Shaft of a servo motor, 2000 rpm, 113 Nm peak. Positions in mm behind the mounting face.

| Neighbour | Place |
|---|---|
| Coupling or pulley: 32 k6, plain, M10 centre thread | -60 to 0 |
| Lip seal, 40 bore | 1.5 to 8.5 |
| Fixed bearing, 40 bore, held both ways | 13 to 31 |
| Brake hub, 45 bore, key 8 x 7 x 20, pulled forward by a magnet | 43.3 to 68 |
| Rotor pack, 50 bore, shrunk on | 84 to 394 |
| Bearing, 30 bore, held both ways | 432 to 448 |
| Encoder: 10 x 7.5 spigot, M4 screw | from 452 |

A pulley pulls with 2,500 N at -30. The hub and fixed bearing go on from the front, the rear bearing from the rear; the pack needs a stop behind it. 2,000 a year.

The order of fitting sets the shape: diameters grow from 32 through 40, 45 and 50 mm to a 56 mm collar at 394 mm, which stops the rotor pack. Behind it the shaft drops to 38 and then 30 mm for the rear bearing. Steps stop the bearings and the brake hub on one side; ring grooves hold them on the other. The step behind the fixed bearing can't be higher than 45 mm, since the brake hub passes over it: less its chamfer it ends at 44 mm across, and a 6208 needs a shoulder of at least 47. So the step stands 3 mm behind the bearing, at 34 mm, and a loose steel ring fills the gap. The ring has a 40.1 mm bore and is 48 mm across, or 47.4 less its 0.3 mm chamfers. It slips on from the front after the brake hub and its circlip, before the bearing. This extra piece is asked of the motor's designer, ground to 3 mm +0/-0.03, so that the snap ring in front of the bearing still finds its groove.

It is turned from C45, milled for the key and ground on its seats.  Reliefs 2 mm wide and 0.3 mm deep let the grinding wheel run out at the steps. The seal's lip runs at 4.2 m/s, too fast for soft C45: its track, from 1 to 9 mm, is induction-hardened to 55 HRC before grinding.

The relief beside the shaft end is the weakest place, 31.4 mm across. The pulley bends it with 2,500 x 0.03 = 75 Nm, or 25 MPa, and peak torque adds 19 MPa of shear. C45 carries that easily.

The 50 mm seat is 0.05 mm oversize for the shrink fit. A 10 mm bore in the rear end centres the encoder.

The part in build123d (millimetres):

```python
"""Shaft."""

from math import radians, tan
from build123d import *

TAP_DRILL = {2.5: 2.05, 3: 2.5, 4: 3.3, 5: 4.2, 6: 5.0, 8: 6.8, 10: 8.5}
DRILL_POINT = 118
FRONT_BEARING, FRONT_BEARING_AT = (40, 80, 18), 13  # 6208, the fixed bearing
SHOULDER_RING = (40.1, 48, 3)  # bore, outside, thickness; a loose ring, since the step behind the bearing is too low for it
REAR_BEARING, REAR_BEARING_AT = (30, 62, 16), 432  # 6206, the sliding bearing
STACK_AT, STACK_L = 89, 300
STACK_END = STACK_AT + STACK_L
CORE_BORE = 50
END_WEB = 5
SHAFT_D, SHAFT_OUT, SHAFT_END = 32, 60, 452
CENTRE_TAP, CENTRE_MOUTH = (10, 22, 28), 15
JOURNAL_FIT, CORE_SHRINK = 0.01, 0.05
BRAKE_SEAT_D, BRAKE_SEAT_END = 45, 68
COLLAR_D, COLLAR_L, NECK_D = 56, 8, 38
RELIEF_W, RELIEF_DEPTH = 2, 0.3
KEY_W, KEY_H, KEY_L, KEY_AT, KEY_DEPTH = 8, 7, 20, 55, 4  # DIN 6885 A
FRONT_CLIP = (37.5, 44, 1.7)  # groove, outside, thickness; a spiral ring, wound in and out through the seal's bore
BRAKE_CLIP, REAR_CLIP = (42.5, 52, 1.75), (28.6, 35.6, 1.5)  # DIN 471
PLUG_D, PLUG_DEPTH, PLUG_TAP = 10, 8, (4, 18, 21)  # seat of the encoder's shaft
CLAMP_END = 37.5
SHIM_T = 0.5  # picked from 0.2 to 0.8 to set the brake's gap, which a feeler gauge checks before the rotor goes in
BRAKE_AT = CLAMP_END + SHIM_T
BRAKE_L = 22
BRAKE_GAP = 0.3
ARMATURE_AT, BRAKE_HUB_OUT = BRAKE_AT + BRAKE_L + BRAKE_GAP, 17


def section(points):
    """Half section of a round piece from (radius, z) corners."""
    with BuildSketch(Plane.XZ) as sketch:
        Polygon(*points, align=None)
    return sketch.sketch


def point_length(d):
    return d / 2 / tan(radians(DRILL_POINT / 2))


def tapped(thread, threaded, depth):
    """The room of a blind tapped hole, from z = 0 down."""
    r = TAP_DRILL[thread] / 2
    with BuildPart() as hole:
        revolve(section([(0, 0), (thread / 2, 0), (thread / 2, -threaded), (r, -threaded), (r, -depth),
                         (0, -depth - point_length(2 * r))]), Axis.Z)
    return hole.part


CORE_END = STACK_END + END_WEB
BRAKE_CLIP_AT = ARMATURE_AT - BRAKE_HUB_OUT - BRAKE_CLIP[2]
FRONT_SHOULDER = FRONT_BEARING_AT + FRONT_BEARING[2]
FRONT_STEP = FRONT_SHOULDER + SHOULDER_RING[2]
SHAFT_STEPS = [  # diameter, from, to, chamfer at the end that a piece passes
    (SHAFT_D, -SHAFT_OUT, 0, 1),
    (FRONT_BEARING[0] + JOURNAL_FIT, 0, FRONT_STEP, 1),  # the seal's track, from 1 to 9, is induction-hardened to 55 HRC
    (BRAKE_SEAT_D + 2 * JOURNAL_FIT, FRONT_STEP, BRAKE_SEAT_END, 0.5),
    (CORE_BORE + CORE_SHRINK, BRAKE_SEAT_END, CORE_END, 0.5),
    (COLLAR_D, CORE_END, CORE_END + COLLAR_L, 0.5),
    (NECK_D, CORE_END + COLLAR_L, REAR_BEARING_AT, 0.5),
    (REAR_BEARING[0] + JOURNAL_FIT, REAR_BEARING_AT, SHAFT_END, 1),
]
FRONT_GROOVES = [(d - 2 * RELIEF_DEPTH, end - RELIEF_W, end) for d, _, end, _ in SHAFT_STEPS[:4]] + [
    (FRONT_CLIP[0], FRONT_BEARING_AT - FRONT_CLIP[2], FRONT_BEARING_AT + 0.1), (BRAKE_CLIP[0], BRAKE_CLIP_AT, BRAKE_CLIP_AT + BRAKE_CLIP[2] + 0.1)]
REAR_CLIP_AT = REAR_BEARING_AT + REAR_BEARING[2]
REAR_GROOVES = [(REAR_BEARING[0] - 2 * RELIEF_DEPTH, REAR_BEARING_AT, REAR_BEARING_AT + RELIEF_W), (REAR_CLIP[0], REAR_CLIP_AT, REAR_CLIP_AT + REAR_CLIP[2] + 0.1)]


def shaft_profiles():
    """The shaft's outline from each end up to the collar."""
    front = [p for d, start, end, c in SHAFT_STEPS[:5] for p in ((d / 2 - c, start), (d / 2, start + c), (d / 2, end))]
    rear = [p for d, start, end, c in SHAFT_STEPS[:3:-1] for p in ((d / 2 - c, end), (d / 2, end - c), (d / 2, start))]
    return front[:-1], rear[:-1]


front, rear = shaft_profiles()
with BuildPart() as shaft:
    revolve(section([(0, -SHAFT_OUT), *front, *reversed(rear), (0, SHAFT_END)]), Axis.Z)
    for d, start, end in FRONT_GROOVES + REAR_GROOVES:
        revolve(section([(d / 2, start), (d / 2 + 2, start), (d / 2 + 2, end), (d / 2, end)]), Axis.Z, mode=Mode.SUBTRACT)
    with Locations(Location((0, 0, -SHAFT_OUT), (180, 0, 0))):
        add(tapped(*CENTRE_TAP), mode=Mode.SUBTRACT)
        CounterSinkHole(TAP_DRILL[10] / 2, CENTRE_MOUTH / 2, 10, 60)
    with Locations((0, 0, SHAFT_END)):
        add(tapped(*PLUG_TAP), mode=Mode.SUBTRACT)
        CounterSinkHole(PLUG_D / 2, PLUG_D / 2 + 0.6, PLUG_DEPTH, 60)
    with BuildSketch(Plane.XZ.offset(KEY_DEPTH - BRAKE_SEAT_D / 2)):
        with Locations((0, KEY_AT)):
            SlotOverall(KEY_L, KEY_W, rotation=90)
    extrude(amount=-KEY_H, mode=Mode.SUBTRACT)

result = shaft.part
```
